This is the right armrest of a tall chair, seen from the front; the sitter is on its left. It spans two posts that lean back.

Datum: the front post's axis at the armrest's underside; x to the right, y rearward along the armrest, z square to its underside.

- Front post: a round end, 18.9 mm across, enters 12.9 mm from below. Its axis leans 6.5° rearward from z.
- Back post, 30 mm wide: its front face crosses the underside at y 318 and leans 6.5° rearward.
- In that face is a mortise, 12.1 mm wide, 24.5 mm high and 19 mm deep, square to the face, with its lower end at the armrest's underside. Its lowest 4 mm is widened to 16 mm, to clear a tenon's square corners.
- A sitter getting up may push down with 500 N anywhere along the armrest.
- Bare forearms rest on it; drinks get spilled.
- 20,000 a year.

A forearm wants width, but the sitter needs the room inside. The armrest is 44 mm wide at the front, with 17 mm on the sitter's side of the post's axis and 27 mm outside. The inner edge is straight. From y 210 the outer edge sweeps in, to a 22 mm tail that fits the face of the back post.

It is routed from 20 mm beech. With 500 N at mid-span the bending moment is 500 x 318 / 4 = 40 N m, about 15 MPa, and the narrower tail sees no more. Beech breaks at about 105 MPa.

The front socket is 13 mm deep, which leaves 6 mm of wood above it and nearly 7 mm on the inner side. At the rear a tenon of 12 x 20 x 18 mm enters the post, with 5 mm shoulders that cover the mortise's sides. Its cheeks are glued above the mortise's widened end, over about 17 mm of their height, and carry 500 N at 0.8 MPa. The mortise stands 4.4 mm higher than the armrest, and through that gap a spilled drink would run in to bare wood. So before staining, a beech wedge is glued on top of the tenon, and enters the mortise with it: 12 mm wide and 12 mm long, tapering from 4.3 to 2.9 mm, with its upper edges rounded to suit the mortise. Glue fills the last 0.1 mm above it. All exposed long edges are rounded to 3 mm for the arm, then stained and varnished.

The part in OpenSCAD (millimetres):

```openscad
// Right armrest.

$fn = 96;

EDGE_R = 3;  // eased edges of the wood
CORNER_R = 4;
RAKE = 5;  // both posts lean back this far from upright
FRONT_POST_END = 19;
POST_DEEP = 34;  // the back post, front to back
ARM_W = 44;
ARM_T = 20;
ARM_INSIDE = 17;
ARM_TAIL = 22;
ARM_NOSE = 44;
ARM_SLOPE = 1.5;
ARM_WAIST = 210;  // where the armrest narrows
ARM_SWEEP = 60;
ARM_SWEEP_R = 60;
ARM_SOCKET_DEEP = 13;
ARM_TENON_W = 12;
ARM_TENON_L = 18;
ARM_MORTISE_H = 24.5;  // in the back post
ARM_MORTISE_R = 2.5;
WEDGE_L = 12;  // on the tenon, to close the mortise above it
GLUE = 0.1;  // play above the wedge
HINGE_Y = 152;
SCREW_PITCH = 30;

ARM_TILT = RAKE + ARM_SLOPE;  // between armrest and posts
POST_FRONT = (2 * HINGE_Y + SCREW_PITCH) * cos(RAKE) - POST_DEEP / 2;  // square from the front post's axis
ARM_END = (POST_FRONT + ARM_TENON_L + ARM_T / 2 * sin(ARM_TILT)) / cos(ARM_TILT);

STEPS = $fn / 8;  // facets along each rounded corner and edge
eps = 0.01;

// in the armrest, from its underside: z points out of the post, y up along it
module post_face() {
    translate([0, POST_FRONT / cos(ARM_TILT), 0])
        rotate([90 - ARM_TILT, 0, 0])
            children();
}

function heading(a, b) = atan2(b.y - a.y, b.x - a.x);

// Points of a counterclockwise outline with rounded corners, moved inwards by inset.
// Hollow corners have a negative radius.
function rounded(corners, radii, inset) =
    let (n = len(corners))
    [
        for (i = [0 : n - 1])
            let (
                p = corners[i],
                r = radii[i],
                from = heading(corners[(i + n - 1) % n], p),
                to = heading(p, corners[(i + 1) % n]),
                turn = (to - from + 540) % 360 - 180,
                mid = from - 90 + turn / 2,
                centre = p - r / cos(turn / 2) * [cos(mid), sin(mid)]
            )
            for (k = [0 : STEPS])
                let (a = from - 90 + turn * k / STEPS)
                centre + (r - inset) * [cos(a), sin(a)]
    ];

// The armrest before its tenon is cut: straight inside, widened outside.
function arm_outline(inset) =
    let (tail = ARM_TAIL / 2, outside = ARM_W - ARM_INSIDE, end = ARM_END + 5)
    rounded(
        [[-ARM_INSIDE, -ARM_NOSE], [outside, -ARM_NOSE], [outside, ARM_WAIST],
         [tail, ARM_WAIST + ARM_SWEEP], [tail, end], [-tail, end]],
        [CORNER_R, CORNER_R, ARM_SWEEP_R, -ARM_SWEEP_R, CORNER_R, CORNER_R],
        inset
    );

module arm() {
    // [inset, height] of each ring, from the underside to the top
    rings = [
        for (k = [0 : STEPS])
            let (a = 90 * k / STEPS)
            [EDGE_R * (1 - sin(a)), EDGE_R * (1 - cos(a))],
        for (k = [0 : STEPS])
            let (a = 90 * k / STEPS)
            [EDGE_R * (1 - cos(a)), ARM_T - EDGE_R * (1 - sin(a))]
    ];
    n = len(arm_outline(0));
    last = len(rings) - 1;

    polyhedron(
        points = [
            for (ring = rings)
                for (p = arm_outline(ring[0]))
                    [p.x, p.y, ring[1]]
        ],
        faces = [
            [for (i = [0 : n - 1]) i],
            [for (i = [0 : n - 1]) last * n + n - 1 - i],
            for (j = [0 : last - 1])
                for (i = [0 : n - 1])
                    let (a = j * n + i, b = j * n + (i + 1) % n)
                    each [[a, a + n, b + n], [a, b + n, b]]
        ],
        convexity = 4
    );
}

// the tenon's end
module waste() {
    post_face()
        translate([-ARM_W, -1.5 * ARM_T, -2 * ARM_TENON_L])
            cube([2 * ARM_W, 3 * ARM_T, ARM_TENON_L]);
}

// the tenon's cheeks
module cheeks() {
    post_face()
        for (side = [-1, 1])
            translate([side * (ARM_TENON_W + ARM_TAIL) / 2 - ARM_TAIL / 2,
                       -1.5 * ARM_T, -ARM_TENON_L - eps])
                cube([ARM_TAIL, 3 * ARM_T, ARM_TENON_L + eps]);
}

// the front post's socket
module socket() {
    rotate([-ARM_TILT, 0, 0])
        cylinder(h = 2 * ARM_SOCKET_DEEP, r = FRONT_POST_END / 2, center = true);
}

// the wedge, drawn down into the tenon that it is glued to
module wedge() {
    post_face()
        translate([0, ARM_MORTISE_H - GLUE - ARM_T / 2, -WEDGE_L])
            linear_extrude(WEDGE_L)
                hull() {
                    translate([-ARM_TENON_W / 2, -ARM_T / 2])
                        square([ARM_TENON_W, ARM_T / 2]);
                    for (side = [-1, 1])
                        translate([side * (ARM_TENON_W / 2 - ARM_MORTISE_R),
                                   ARM_T / 2 - ARM_MORTISE_R])
                            circle(ARM_MORTISE_R);
                }
}

union() {
    difference() {
        arm();
        waste();
        cheeks();
        socket();
    }
    wedge();
}
```
